Background: under the table of an assembly bench, at the rear, an open gap lies above the grease pump's box. This part closes it, so that hands and dropped screws stay out, and leads the grease lines through.

- The gap is 880 mm wide between two posts and 168 mm high between two rails, all of steel tube with 2 mm walls.
- Two 6 mm air tubes and one 9 mm grease hose pass together, 290 mm from the right post and 120 mm above the lower rail.
- The lines must not chafe; a rubber grommet with a 24 mm bore is to be used, which needs a 32 mm hole.
- It carries no load but a careless knock.
- One per bench, 12 a year.

A flat sheet that fills the gap does the job, so the apron is cut on the laser from S235, 878 × 166 mm, with 3 mm corner radii. It is welded to the rails and powder coated with the frame, which leaves no screws to loosen and no edge to reach behind.

A sheet exactly as large as the gap would have no clearance: where the frame has drawn in at its welds, it would not go in. So the outline is 1 mm clear on every side. The weld along the rails bridges that; beside the posts the slit stays open, too narrow for an M4 screw.

It is 2 mm thick to match the tube walls: sheet and tube then take the weld heat alike.

The 32 mm hole sits where the three lines pass. They bundle to about 21 mm, inside the grommet's 24 mm bore. It is the only hole. Nothing else passes through the sheet or fastens to it, and even a spare hole of 8 mm would let an M4 screw, 7.6 mm across its button head, drop through.

The part in FreeCAD (millimetres):

```python
"""Apron. x counts from the bench's right side, so the right post's inner face is at x = 40; y counts up from the lower rail, z to the rear."""

import FreeCAD as App
import Part
from FreeCAD import Vector

WIDTH = 960
TUBE = 40
TABLE_Z, TABLE_T = 720, 12
RAIL_TOP = TABLE_Z - TABLE_T
CROSS_L = WIDTH - 2 * TUBE
BOX_RAIL_Z = 480
APRON_H, APRON_T = RAIL_TOP - TUBE - BOX_RAIL_Z - TUBE / 2, 2
APRON_PORT = (330, 120)  # tubes to the greasing fixture
APRON_GAP = 1  # clear on every side, as the frame draws in at its welds
TABLE_PORT_D = 32

plate = Part.makeBox(
    CROSS_L - 2 * APRON_GAP,
    APRON_H - 2 * APRON_GAP,
    APRON_T,
    Vector(TUBE + APRON_GAP, APRON_GAP, 0),
)
corners = [e for e in plate.Edges if e.BoundBox.ZLength > APRON_T / 2]
plate = plate.makeFillet(3, corners)

hole = Part.makeCylinder(TABLE_PORT_D / 2, APRON_T + 2, Vector(*APRON_PORT, -1))

result = plate.cut(hole)
Part.show(result)
```
